On the back of a 400 V woodworking machine, a steel junction box 120 mm wide and 390 mm high needs a removable lid that also carries the 16 A mains inlet, into which a plug is pushed and pulled by hand. Seen from outside and measured from the middle of the box's mouth, the box offers M4 threads at 51 mm to either side and 186 mm up and down; the inlet sits 145 mm above the middle, with a 70 mm square flange, a body 40 mm across that reaches 20 mm inwards, and four M4 screws on a 56 mm square. The lid must keep sawdust out, be earthed by a lead of its own to an M5 screw 40 mm left of and 75 mm above the middle, and is made 500 times a year.

A lid with an inlet on it has to be stiff enough for the plug and safe when it hangs loose on its wires. Flat 2 mm DC01 does the first. The inlet's middle is only 186 - 145 = 41 mm below the upper screws, so the plug's push and pull don't act at mid-span, and no folded edge is needed.

The sheet measures 120 x 390 mm, the box's full outline, so it covers the walls' edges all round. Bare steel on bare edges wouldn't keep sawdust out: there are 372 mm between the screws along each side, and any bow there would leave a gap. So a strip of soft polyurethane foam, 6 mm wide and 3 mm thick, is glued round the lid's inside along the edge. A stiff foam would push the sheet out between the screws. The strip passes outside the screws, whose holes end 60 - 51 - 2.25 = 6.75 mm from the edge. Four 4.5 mm holes take the lid's screws, M4 x 8, which reach 6 mm past the sheet and so find their threads even while the foam still holds the lid 3 mm off. The inlet's body passes a 41 mm hole with 0.5 mm to spare all round, and the 70 mm flange hides that gap. Its four screw holes are tapped M4.

A 5.5 mm hole takes the earth screw. Once the lid is off, its fixing screws no longer connect it to the box, so the lead has to.

It is laser-cut in one pass, tapped and powder-coated. Before coating, the threads are plugged and a 14 mm circle round the earth screw's hole is masked on the inside, because the lead's eye must press on bare steel. The foam is glued on last, over the coating.

CAD program (FreeCAD, mm):

```python
"""Junction lid, from the middle of its inner face; seen from outside, x points left, y down and z toward the viewer."""

import FreeCAD as App
import Part
from FreeCAD import Vector

BOX_SIZE = (120, 390, 58)
BOX_T = 2
LID_SCREWS = (102, 372)
LID_STUD = (40, -75)
MAINS_AT = (0, -145)
MAINS_SCREWS = (56, 56)
MAINS_BACK = (40, 20)
CLEAR = {3: 3.4, 4: 4.5, 5: 5.5, 6: 6.6, 8: 9, 10: 11, 12: 13.5}


def corners(size, centre=(0, 0)):
    return [(centre[0] + i * size[0] / 2, centre[1] + j * size[1] / 2) for i, j in ((-1, -1), (1, -1), (1, 1), (-1, 1))]


def panel(size, r, thickness):
    """A centred plate with rounded corners."""
    plate = Part.makeBox(size[0], size[1], thickness, Vector(-size[0] / 2, -size[1] / 2, 0))
    upright = [e for e in plate.Edges if e.BoundBox.ZLength > thickness / 2]
    return plate.makeFillet(r, upright)


def drill(shape, places, d):
    return shape.cut([Part.makeCylinder(d / 2, BOX_T, Vector(x, y, 0)) for x, y in places])


lid = panel(BOX_SIZE, 3, BOX_T)  # once coated, it gets a foam strip 6 x 3 round the edge of its inner face
lid = drill(lid, corners(LID_SCREWS), CLEAR[4])
lid = drill(lid, [LID_STUD], CLEAR[5])
lid = drill(lid, [MAINS_AT], MAINS_BACK[0] + 1)
lid = drill(lid, corners(MAINS_SCREWS, MAINS_AT), 4)

result = lid
Part.show(result)
```
